In a breaker's short-circuit release, a steel yoke pulls down a hinged armature. This part carries the armature's 4 mm pin, the datum, and stops the armature at rest. The yoke is a channel 30 mm wide outside, its underside 28 mm below the pin; two 4 mm rivets pass through it, 2 and 14 mm behind the pin. The armature's ears are 36.8 mm apart inside. Its plate starts 7 mm behind the pin, rests with its top 6.5 mm below it and pushes up there with 16 N. It swings 12° down onto pole faces that run from 10 mm below the pin, 4 mm behind it, to 13.5 mm below, 20 mm behind. No magnetic flux may be led past the gap. Copper bars 35 mm apart pass outside, and a heater at 115 °C is close by. The order is 60,000 a year.

Steel here would bridge the air gap and rob the armature of pull, so the bracket is brass. It is a 1.5 mm channel, pierced and folded in a progressive die.

- **Fit:** 30.4 mm inside takes the yoke, and the web lies under it on the same two rivets, in 4.1 mm holes. Outside it is 33.4 mm, between the armature's ears and 0.8 mm clear of each copper bar.
- **Pin:** 4.2 mm holes in both sides, with about 3 mm of metal in front and above.
- **Rest stop:** each side has a lip that reaches back to 9 mm behind the pin, its underside 6.5 mm below it. The plate lies 2 mm under each lip and takes 8 N there, so its open gap is set by the die.
- **Rear sides:** cut down to between 13 and 21 mm below the pin. They stay about 3 mm or more under the pole faces, and the armature can close fully.

CAD program (CadQuery, mm):

```python
"""Bracket. Of brass, so that no flux passes the gap by. It carries the pin, and the armature rests under its lips."""

import cadquery as cq

SEAT = 19
SMALL_HOLE = 4.2
PLAY = 0.2
RIVETS_U = (-57, -45)
RIVET_D = 4
YOKE_T = 3
YOKE_IN = 12
YOKE_U = (-63, -38)
ARMATURE_AT = (-43, 44)
ARMATURE_H = 35
ARMATURE_T = 2.5
BRACKET_T, BRACKET_IN = 1.5, YOKE_IN + YOKE_T + PLAY
ORIGIN = (0, 0)

YOKE_WEB = SEAT - YOKE_T - ARMATURE_AT[1]
BRACKET_WEB = YOKE_WEB - BRACKET_T
YOKE_REAR, YOKE_FRONT, PLATE = YOKE_U[0] - ARMATURE_AT[0], YOKE_U[1] - ARMATURE_AT[0], ARMATURE_H - ARMATURE_AT[1]


def saddle(web, inside, t, r, *legs):
    """A channel riveted under the heater, about the armature's pin."""
    corners = [(YOKE_REAR, web), (YOKE_FRONT, web), *legs]
    channel = (
        cq.Workplane("XY", origin=(0, 0, -(inside + t)))
        .polyline([c[:2] for c in corners])
        .close()
        .moveTo(*ORIGIN)
        .circle(SMALL_HOLE / 2)
        .extrude(2 * (inside + t))
    )
    # a corner's third number is its radius
    for x, y, radius in (c for c in corners if len(c) == 3):
        channel = channel.edges(cq.selectors.NearestToPointSelector((x, y, 0))).fillet(radius)

    # the bends of the sheet, outside and inside
    channel = channel.edges("|X and <Y").fillet(r + t)
    cavity = (
        cq.Workplane("XY")
        .box(200, 200, 2 * inside, centered=(True, False, True))
        .edges("|X and <Y")
        .fillet(r)
        .translate((0, web + t, 0))
    )
    rivets = (
        cq.Workplane("XZ", origin=(0, web, 0))
        .pushPoints([(u - ARMATURE_AT[0], 0) for u in RIVETS_U])
        .circle((RIVET_D + 0.1) / 2)
        .extrude(-t)
    )
    return channel.cut(cavity).cut(rivets)


lip = PLATE + ARMATURE_T

result = saddle(BRACKET_WEB, BRACKET_IN, BRACKET_T, BRACKET_T, (YOKE_FRONT, 5.2, 4), (-9, 5.2, 3), (-9, lip), (-4, lip, 1), (-4, PLATE - 4, 1), (YOKE_REAR, PLATE - 12, 2))
```
